- Datum: the middle plane of a robot's upper arm; distances run outward along a joint's axis.
- The part is a fixed journal at the far side of a joint. The gear on the near side alone locates the joint, so this one must not push along the axis.
- Bearing: 50 × 65 × 7, from 30 to 37 mm, pressed into the moving link.
- Arm cheek: 54 mm hole, outer face at 48 mm in a recess 75 mm across, six M4 threads on a 65 mm circle. The hole isn't bored in line with the gear.
- Through the middle pass a cable bundle of up to 13.4 mm and a 28 mm guide tube that may turn.
- On the outside, cable guides are screwed on with M3: two on a 47 mm circle, opposite each other, or two at radius 29.5 mm, 120° apart. Each lies midway between two of the M4 screws.
- Load: up to 4.6 kN radially at the bearing, when the robot's first joint runs into its end stop. Indoors.
- Two per robot, 800 a year.

The cheek's hole can't be trusted for position, so the bearing has to centre the journal. I make the neck 53.6 mm in the 54 mm hole. The part slides in, finds its place in the bearing, and only then are the six flange screws tightened.

The journal is 49.98 mm, a sliding fit, and its shoulder stops 1 mm short of the bearing. It carries radial load and leaves the axial position to the gear.

The bore is 38 mm: 5 mm of room all round the guide tube, and a 6 mm wall under the bearing. At the flange, 4.6 kN on a 14.5 mm lever gives 67 N m, about 6 MPa in the neck. The screws are the weak spot: six M4 at about 4 kN each hold 24 × 0.15 = 3.6 kN by friction, so at the full load the flange may slip until the neck bears in its hole: by 0.2 mm if it sat in the middle, and by up to 0.4 mm if it sat at one side. The journal is then out of line with the gear. It can't simply be centred again, for one of the cable guides covers some of the screws and comes off only with the cables out. So the flange must also be glued to the cheek: epoxy on its clean, bare face, still wet while the bearing centres the journal and the screws are tightened. Less holes and chamfers the face has about 1700 mm², so 4.6 kN gives 2.7 MPa, where epoxy on aluminium bears 10 MPa or more. The robot runs only once it has cured.

It is turned in 7075-T6, with journal and flange face cut in one chucking so that they are square. The flange is 74 mm across and 4 mm thick. Its mouth is chamfered 2 mm for the wires.

CAD program (build123d, mm):

```python
"""Trunnion. z = 0 lies under its flange, 48 mm from the upper arm's middle plane, and z runs outward.

BEARING_SEAT and TRUNNION_LEVEL are the brief's 30 and 48 mm, with a minus sign.
"""

import math
from typing import NamedTuple
from build123d import *

STOCK = 2  # machining stock on castings
DRAFT = 1.1
LEAD = 0.5  # lead-in chamfers
SLIP = 0.02  # comes off a shaft that slides in a hub or a bearing
PITCH = {2.5: 0.45, 3: 0.5, 4: 0.7, 5: 0.8, 6: 1, 8: 1, 10: 1}  # M8 and M10 are fine threads
CLEAR = {2.5: 2.9, 3: 3.4, 4: 4.5, 5: 5.5, 6: 6.6, 8: 9}
CENTRE = [(0, 0)]


def polar(radius, angle, about=(0, 0)):
    return about[0] + radius * math.cos(math.radians(angle)), about[1] + radius * math.sin(math.radians(angle))


def ring(count, diameter, about=(0, 0), first=None):
    """A bolt circle; it straddles the first axis unless its first angle is given."""
    first = 180 / count if first is None else first
    return [polar(diameter / 2, first + 360 * k / count, about) for k in range(count)]


BEARING = (50, 65, 7)  # 6810
BEARING_SEAT = -30
TRUNNION_LEVEL, TRUNNION_PILOT, TRUNNION_BORE, TRUNNION_FLANGE, TRUNNION_CIRCLE = -48, 54, 38, 74, 65
DRUM_SCREWS, TRAY_SCREWS, TRUNNION_MOUTH = ring(2, 47, first=30), [polar(29.5, angle) for angle in (90, 210)], 2  # for two kinds of cable guide: a drum on the 47 mm circle, or a tray at radius 29.5 mm


class Holes(NamedTuple):
    """Holes that enter from a side at a level. how: drill, tap, ream, spot (a flat seat), mill or bore;
    or rough, for a seat that a set-up from the other side brings to size, in line with its own: line."""
    what: str
    side: str
    level: float
    spots: list
    d: float
    depth: float
    how: str = "drill"
    through: bool = False
    tilt: float = 0


class Flat(NamedTuple):
    """A milled floor at a level, cleared to a height above it; without an outline, the whole side."""
    what: str
    side: str
    level: float
    outline: list = None
    height: float = 2 * STOCK + 3
    tilt: float = 0


def way(side):
    return Vector(*(float(side[0] + "1") * (side[1] == axis) for axis in "XYZ"))


def plane(axis, level):
    return {"X": Plane.YZ.offset(level), "Y": Plane.XZ.offset(-level), "Z": Plane.XY.offset(level)}[axis]


def facing(side, level, spots=CENTRE, tilt=0):
    """Places on a face, with z looking out of it."""
    face = plane(side[1], level)
    return [Rot(0, tilt, 0) * Plane(face.from_local_coords(spot), face.x_dir, way(side)).location for spot in spots]


def tangents(outline, inset=0):
    """Each circle of an outline as (centre, radius, where the outline meets it, where it leaves it)."""
    circles = [(u, v, r - inset) for u, v, r in outline]
    normals = []
    for (u0, v0, r0), (u1, v1, r1) in zip(circles, circles[1:] + circles[:1]):
        normals.append(math.degrees(math.atan2(v1 - v0, u1 - u0) - math.acos((r0 - r1) / math.hypot(u1 - u0, v1 - v0))))
    return [((u, v), r, normals[k - 1], normals[k]) for k, (u, v, r) in enumerate(circles)]


def contour(outline, inset=0):
    with BuildSketch() as sketch:
        if len(outline) == 1:
            with Locations(outline[0][:2]):
                Circle(outline[0][2] - inset)
        else:
            arcs = []
            for centre, r, start, end in tangents(outline, inset):
                turn = (end - start) % 360 if r > 0 else -((start - end) % 360)
                arcs.append([polar(r, start + turn * part, centre) for part in (0, 0.5, 1)])
            with BuildLine():
                for arc, following in zip(arcs, arcs[1:] + arcs[:1]):
                    ThreePointArc(*arc)
                    Line(arc[2], following[0])
            make_face()
    return sketch.sketch


def prism(axis, start, end, outline, draft=DRAFT, edge=0, inset=0):
    """An outline drawn along an axis; it narrows by the draft and its far edge is rounded."""
    first = plane(axis, start) * contour(outline, inset)
    with BuildPart() as body:
        if draft:
            loft([first, plane(axis, end) * contour(outline, inset + abs(end - start) * math.tan(math.radians(draft)))], ruled=True)
        else:
            extrude(first, amount=end - start, dir=way("+" + axis))
        if edge:
            fillet(body.faces().sort_by(getattr(Axis, axis))[-1 if end > start else 0].edges(), edge)
    return body.part


def corners(profile):
    """The points of a half section (radius, z, chamfer)."""
    points = []
    for before, (r, z, *broken), after in zip(profile[-1:] + profile, profile, profile[1:] + profile[:1]):
        for other in (before, after) if broken else ():
            part = broken[0] / math.dist(other[:2], (r, z))
            points.append((r + (other[0] - r) * part, z + (other[1] - z) * part))
        if not broken:
            points.append((r, z))
    return points


def turn(profile, mode=Mode.ADD):
    with BuildSketch(Plane.XZ) as section:
        Polygon(*corners(profile), align=None)
    revolve(section.sketch, Axis.Z, mode=mode)


def machine(cuts):
    """Takes milled faces, seats and holes out of the piece that is being built."""
    for cut in cuts:
        if isinstance(cut, Flat):
            top = cut.level + cut.height * float(cut.side[0] + "1")
            tool = prism(cut.side[1], cut.level, top, cut.outline or [(0, 0, 500)], draft=0)
            add(Rot(0, cut.tilt, 0) * tool, mode=Mode.SUBTRACT)
            continue
        r, depth = cut.d / 2, cut.depth
        section = [(0, 0), (r + LEAD, 0), (r, -LEAD)] if cut.how in ("bore", "rough") else [(0, 0), (r, 0)]
        section.append((r, -depth))
        if cut.how == "tap" and not cut.through:
            core, run_out = r - PITCH[cut.d] / 2, 3 * PITCH[cut.d]
            section += [(core, -depth), (core, -depth - run_out)]
            depth += run_out + 0.6 * core
        elif cut.how in ("drill", "ream") and not cut.through:
            depth += 0.6 * r
        with BuildPart() as tool:
            turn(section + [(0, -depth)])
        with Locations(*facing(cut.side, cut.level, cut.spots, cut.tilt)):
            add(tool.part, mode=Mode.SUBTRACT)


FLOAT = 1
TRUNNION_END, TRUNNION_THICK, TRUNNION_SEAT, TRUNNION_NECK = BEARING_SEAT - TRUNNION_LEVEL, 4, (BEARING[0] - SLIP) / 2, TRUNNION_PILOT / 2 - 0.2
TRUNNION_PROFILE = [
    (TRUNNION_BORE / 2, -TRUNNION_END, 1), (TRUNNION_SEAT, -TRUNNION_END, LEAD), (TRUNNION_SEAT, BEARING[2] + FLOAT - TRUNNION_END),
    (TRUNNION_NECK, BEARING[2] + FLOAT - TRUNNION_END, 0.3), (TRUNNION_NECK, 0), (TRUNNION_FLANGE / 2, 0, 0.3),
    (TRUNNION_FLANGE / 2, TRUNNION_THICK, LEAD), (TRUNNION_BORE / 2, TRUNNION_THICK, TRUNNION_MOUTH)]
TRUNNION_CUTS = [Holes("screws", "+Z", TRUNNION_THICK, ring(6, TRUNNION_CIRCLE, first=0), CLEAR[4], TRUNNION_THICK, through=True),
                 Holes("drum screws", "+Z", TRUNNION_THICK, DRUM_SCREWS, 3, 7, "tap"), Holes("tray screws", "+Z", TRUNNION_THICK, TRAY_SCREWS, 3, TRUNNION_THICK, "tap", True)]
profile = TRUNNION_PROFILE
cuts = TRUNNION_CUTS

with BuildPart() as piece:
    turn(profile)
    machine(cuts)

result = piece.part
```
